- Links shoulder and elbow of a welding robot, 855 mm apart. Datum: shoulder axis, mid-plane; x forward, y toward the driven side, z along the arm (mm).
- Driven side: shaft end at y 86, pilot 90, ten M10 and two 8 mm dowels on a 73 circle. These screws stand in gear oil.
- Other side: bearing 125 × 13, outer face y −90. Through it comes a crank that swings inside the arm at y −68 to −42. Its rod runs behind, at y −39 to −3.
- Elbow: two tapered bearings 55 × 17, outer faces y ±56, between cheeks at ±58.
- Gear cases stand at y ±96.
- Buffers, 30 diameter with M8 stud: (−46, 40, 692), (−36, −23, 170) and (−38, 78, 135) facing back; (132, 78, 121) facing 45° forward and down.
- Two 12 mm cable bundles pass through.
- Peak torque 1,960 Nm, entering at one side only. 400 a year.

Because torque enters at one cheek only, the arm is twisted as well as bent, and a closed box resists that best. It is a cored sand casting in ductile iron, which takes knocks that would crack grey iron. Walls are 6 mm. The box is 170 mm deep low down and 100 mm near the elbow, following the bending moment.

At the foot it opens into a fork from y −70 to 66, which leaves the crank 2 mm. The driven cheek is 20 mm thick under the shaft's end, and a pad 100 mm across and 10 mm high behind it keeps the M10 threads blind, so oil cannot creep through. The head is 112 mm wide, 2 mm clear of each elbow cheek.

Two bars inside carry the cable clips. A rib from cheek to cheek backs the lower buffer, which would otherwise push on a thin wall. Front and back lean 2° from the parting.

The model, in CadQuery:

```python
"""Lower arm."""

import math
import cadquery as cq

LOWER_ARM = 855
NEAR, FAR = -1, 1  # the sign of y
DRAFT, LEAD = 1.5, 0.5  # of cast faces; lead-in of seats and shaft ends
NOTCH, NOTCH_LENGTH = (2, 1), 3  # wide and deep; the sync marks of a joint face each other at its zero
CHEEK_BEARING = (100, 125, 13)
ELBOW_BEARING = (30, 55, 17)
TIGHT = 0.01
CUP_TIGHT, PILOT_PLAY = 0.04, 0.12  # the seat of a tapered roller bearing's cup (P7); a pilot in its recess
SHIM, SHIM_BORES = 0.5, {26: 19, 28: 20, 30: 25, 37: 34.5, 47: 41, 55: 49, 80: 63, 90: 82}  # by outside diameter; picked at assembly, it sets preload, mesh or end float
THIN_CORD = 1.5
THIN_GROOVE = (2, 1.2)
RELIEF = 6
CAGE_ROOM = 3


def polar(radius, angle, centre=(0, 0)):
    return centre[0] + radius * math.cos(math.radians(angle)), centre[1] + radius * math.sin(math.radians(angle))


def ring(circle, count, first=0, centre=(0, 0)):
    return [polar(circle / 2, first + 360 * k / count, centre) for k in range(count)]


def cup_seat(bearing):
    return bearing[1] - CUP_TIGHT, bearing[2], SHIM_BORES[bearing[1]], CAGE_ROOM


OUTPUT_CIRCLE = 73
OUTPUT_DOWEL = 8
OUTPUT_PILOT = 90
OUTPUT_RECESS = OUTPUT_PILOT + PILOT_PLAY
OUTPUT_O_RING = 85  # in the recess, outside the screws
OUTPUT_DOWELS = ring(OUTPUT_CIRCLE, 2)
OUTPUT_SCREWS = [spot for k, spot in enumerate(ring(OUTPUT_CIRCLE, 12)) if k % 6]
ARM_ROWS = [(0, -66, 66, 86, 8), (150, -36, 134, 86, 16), (240, -27, 133, 72, 18), (500, -27, 117, 62, 18), (660, -42, 97, 54, 16), (770, -42, 58, 53, 12), (LOWER_ARM, -36, 36, 53, 8)]
ARM_WALL, ARM_HUB_R, ARM_HUB_HALF, ARM_HEAD_R, ARM_HEAD_HALF = 6, 80, 90, 43, 56
FORK_Y, FORK_ROOF, HEAD_GAP, HEAD_WINDOW = (-70, 66), [(-90, 280), (-27, 168), (10, 125), (160, 92)], 30, (715, 815)
SHAFT_END = 86  # of the output shafts, beside the middle plane
THREAD_PAD = (100, 10, 15)  # diameter, height and slope; inside the far cheek it shuts the threads of the output shaft's screws, which stand in oil
ARM_BARS, ARM_BAR = [(25, 135), (22, 735)], (12, 26)  # carry the cable clips
DAMPER, DAMPERS = (30, 10), [(-47, 40, 692), (-37, -23, 170)]  # at the ends of axis 3 they meet a lug of the upper arm and the rod's lower eye
DAMPER_RIB = (18, 12)  # deep, high; it carries the lower damper's pad from cheek to cheek
ARM_STOPS, ARM_STOP_Y = [((-38, 135), 180), ((132, 121), -45)], 78  # seat and direction of the dampers at both ends of axis 2
SYNC_HOLE, SYNC_AT = 4, (-38.5, 0)  # a pin passes through the far cheek into the lower arm at the zero of axis 3
ARM_BUMP = (97, -25, 660)
FORWARD = (1, 0, 0)
BACKWARD = (-1, 0, 0)


def oblong(length, width, radius, turn=0):
    return cq.Sketch().rect(length, width, turn).vertices().fillet(radius)


def beside(spots, y, centre=(0, 0)):
    return [(centre[0] + x, y, centre[1] + z) for x, z in spots]


def hole(body, spots, way, d, depth, lead=0):
    way = cq.Vector(*way)
    spots = [cq.Vector(*spot) for spot in spots]
    body = body.cut(cq.Compound.makeCompound([cq.Solid.makeCylinder(d / 2, depth, spot, way) for spot in spots]))
    if lead:
        body = body.cut(cq.Compound.makeCompound([cq.Solid.makeCone(d / 2 + lead, d / 2, lead, spot, way) for spot in spots]))
    return body


def seat(body, spots, way, size, deeper=0):
    """A blind bearing seat with its lead-in and relief."""
    d, depth, relief, room = size
    body = hole(body, spots, way, d, depth + deeper, LEAD)
    return hole(body, spots, way, relief, depth + deeper + room)


def tight_seat(bearing):
    """N7, where nothing else keeps a ball bearing's outer ring in its seat."""
    return bearing[0], bearing[1] - TIGHT, bearing[2]


def arm_section(z, back, front, half, bevel, inset=0):
    """Front and back lean away from the parting at y = 0."""
    back, front, half, lean = back + inset, front - inset, half - inset, (half - bevel) * math.tan(math.radians(2))
    one_side = [(front - lean, half - bevel), (front - bevel, half), (back + bevel, half), (back + lean, half - bevel)]
    points = [(front, 0), *one_side, (back, 0), *[(x, -y) for x, y in one_side[::-1]]]
    return cq.Wire.makePolygon([cq.Vector(x, y, z) for x, y in points], close=True)


def damper_pad(x, y, z):
    pad = (
        cq.Workplane("XZ", origin=(x + 12, 0, z))
        .placeSketch(oblong(26, DAMPER[0] + 6, 4))
        .extrude(abs(y) + 16, taper=DRAFT)
    )
    return pad.mirror("XZ") if y > 0 else pad


def arm_outside():
    arm = cq.Workplane(obj=cq.Solid.makeLoft([arm_section(*row) for row in ARM_ROWS], True))
    hub = cq.Workplane("XZ").circle(ARM_HUB_R + 2).extrude(ARM_HUB_HALF, taper=DRAFT)
    head = cq.Workplane("XZ", origin=(0, 0, LOWER_ARM)).circle(ARM_HEAD_R + 1).extrude(ARM_HEAD_HALF, taper=DRAFT)
    for end in (hub, head):
        arm = arm.union(end).union(end.mirror("XZ"))
    for spot in DAMPERS:
        arm = arm.union(damper_pad(*spot))
    for spot, way in ARM_STOPS:
        x, z = polar(-20, way, spot)
        arm = arm.union(
            cq.Workplane("XZ", origin=(x, ARM_HUB_HALF, z))
            .placeSketch(oblong(40, DAMPER[0] + 4, 3, way))
            .extrude(ARM_HUB_HALF - FORK_Y[1] + 2)
        )
    bump = (
        cq.Workplane("XZ", origin=(ARM_BUMP[0], 0, ARM_BUMP[2]))
        .circle(13)
        .extrude(48, taper=3)
        .faces("<Y")
        .edges()
        .fillet(3)
    )
    return arm.union(bump)


def arm_room():
    rows = [(60, -50, 90, 68, 14), (150, -36, 134, 70, 16), *ARM_ROWS[2:-1], (800, -40, 48, 45, 12)]
    room = cq.Workplane(obj=cq.Solid.makeLoft([arm_section(*row[:4], row[4] - 3, ARM_WALL) for row in rows], True))
    fork = (
        cq.Workplane("XZ", origin=(0, FORK_Y[1], 0))
        .polyline([*FORK_ROOF, (160, -100), (-90, -100)])
        .close()
        .extrude(FORK_Y[1] - FORK_Y[0])
    )
    window = (
        cq.Workplane("XZ", origin=(0, HEAD_GAP, 0))
        .polyline([(-60, HEAD_WINDOW[0]), (0, HEAD_WINDOW[0]), (0, HEAD_WINDOW[1] - 30), (28, HEAD_WINDOW[1] - 22), (28, HEAD_WINDOW[1] - 9), (60, HEAD_WINDOW[1]), (60, 920), (-60, 920)])
        .close()
        .extrude(2 * HEAD_GAP)
    )
    thread_pad = (
        cq.Workplane("XZ", origin=(0, FORK_Y[1] + 1, 0))
        .circle(THREAD_PAD[0] / 2)
        .extrude(THREAD_PAD[1] + 1, taper=THREAD_PAD[2])
        .faces("<Y")
        .edges()
        .fillet(3)
    )
    room = room.union(fork).union(window).cut(thread_pad)
    room = room.edges("%CIRCLE").edges(">Y").fillet(4)  # where the pad meets the cheek
    for x, z in ARM_BARS:
        room = room.cut(
            cq.Workplane("XZ", origin=(x + ARM_BAR[0] / 2, ARM_HUB_HALF, z))
            .placeSketch(oblong(*ARM_BAR, 3))
            .extrude(2 * ARM_HUB_HALF)
        )
    x, y, z = DAMPERS[0]
    room = room.cut(cq.Workplane("YZ", origin=(x + 3, y, z)).circle(11).extrude(19))
    x, y, z = DAMPERS[1]
    room = room.cut(damper_pad(x, y, z))
    return room.cut(
        cq.Workplane("XZ", origin=(x + 6 + DAMPER_RIB[0] / 2, ARM_HUB_HALF, z + DAMPER_RIB[1] / 2))
        .placeSketch(oblong(*DAMPER_RIB, 3))
        .extrude(2 * ARM_HUB_HALF)
    )


ARM_CLIPS = [(x, y, z) for (x, z), pair in zip(ARM_BARS, ((4, 52), (-22.5, 22.5))) for y in pair]

arm = arm_outside().cut(arm_room())

# the output shaft's recess, O-ring groove, screws and dowels
arm = hole(arm, [(0, ARM_HUB_HALF, 0)], (0, -1, 0), OUTPUT_RECESS, ARM_HUB_HALF - SHAFT_END, LEAD)
arm = arm.cut(
    cq.Workplane("XZ", origin=(0, SHAFT_END, 0))
    .circle((OUTPUT_O_RING + THIN_CORD + THIN_GROOVE[0]) / 2)
    .circle((OUTPUT_O_RING + THIN_CORD - THIN_GROOVE[0]) / 2)
    .extrude(THIN_GROOVE[1])
)
arm = hole(arm, beside(OUTPUT_SCREWS, SHAFT_END), (0, -1, 0), 10, SHAFT_END - FORK_Y[1])
arm = hole(arm, beside(OUTPUT_DOWELS, SHAFT_END), (0, -1, 0), OUTPUT_DOWEL, 11, LEAD)

# bearing seats
arm = hole(arm, [(0, -ARM_HUB_HALF, 0)], (0, 1, 0), *tight_seat(CHEEK_BEARING)[1:], LEAD)
arm = hole(arm, [(0, -ARM_HUB_HALF, 0)], (0, 1, 0), CHEEK_BEARING[1] - RELIEF, ARM_HUB_HALF + FORK_Y[0])
for side in (NEAR, FAR):
    arm = seat(arm, [(0, side * ARM_HEAD_HALF, LOWER_ARM)], (0, -side, 0), cup_seat(ELBOW_BEARING), SHIM)

# sync hole and mark
arm = hole(arm, beside([SYNC_AT], ARM_HEAD_HALF, (0, LOWER_ARM)), (0, -1, 0), SYNC_HOLE, 8)
arm = arm.cut(
    cq.Workplane("XZ", origin=(ARM_HUB_R + (1 - NOTCH_LENGTH) / 2, ARM_HUB_HALF, 0))
    .slot2D(1 + NOTCH_LENGTH + NOTCH[0], NOTCH[0])
    .extrude(NOTCH[1])
)

# dampers and cable clips
for (x, z), way in ARM_STOPS:
    arm = hole(arm, [(x, ARM_STOP_Y, z)], beside([polar(-1, way)], 0)[0], 8, 13)
for x, y, z in DAMPERS:
    arm = hole(arm, [(x + 1, y, z)], BACKWARD, DAMPER[0] + 2, 5)
    arm = hole(arm, [(x + 1, y, z)], FORWARD, 8, 13)
arm = hole(arm, ARM_CLIPS, FORWARD, 5, ARM_BAR[0])

result = arm
```
